- Keeps a thin steel tube from being crushed where a bolt clamps through it. The tube carries a satellite antenna on a field robot.
- Tube: 90 mm wide, 30 mm high, 2 mm walls, lying flat.
- At each of four bolts the top wall has a 14.25 mm hole and the bottom wall a 9 mm hole, on one axis.
- The bolt is M8 and its head, 13 mm across flats, sits on top. It is tightened to 6 N m.
- The part has to go in from above after the tube is coated, and end level with the top.
- Outdoors, with vibration.
- 40 a year.

A bolt through a hollow 90 mm wide tube would dish its 2 mm walls and then work loose. A column round the bolt takes the clamping force instead.

The part drops through the upper hole and stands on the inside of the lower wall. Its length is therefore 30 − 2 = 28 mm, level with the top. The outside diameter is 14 mm, which leaves 0.25 mm for adhesive in the hole and supports the bolt head across its flats. The bore is 9 mm, the normal clearance for M8.

At 6 N m the bolt pulls about 6 / (0.2 × 0.008) = 3.75 kN. The ring's area is 90 mm², so it sees 42 MPa, far below what 6061-T6 bears.

It is sawn from tube and tumbled to remove burrs. There is nothing else to machine.

CAD program (CadQuery, mm):

```python
"""Mount sleeve."""

import cadquery as cq

CLEAR = {3: 3.4, 4: 4.5, 5: 5.5, 6: 6.6, 8: 9, 10: 11, 12: 13, 16: 16.5, 20: 20.5}  # clearance holes
MOUNT_H, MOUNT_WALL = 30, 2
MOUNT_SLEEVE_D, MOUNT_SLEEVE_L = 14, MOUNT_H - MOUNT_WALL

sleeve = (
    cq.Workplane("XY")
    .circle(MOUNT_SLEEVE_D / 2)
    .circle(CLEAR[8] / 2)
    .extrude(MOUNT_SLEEVE_L)
)

result = sleeve
```
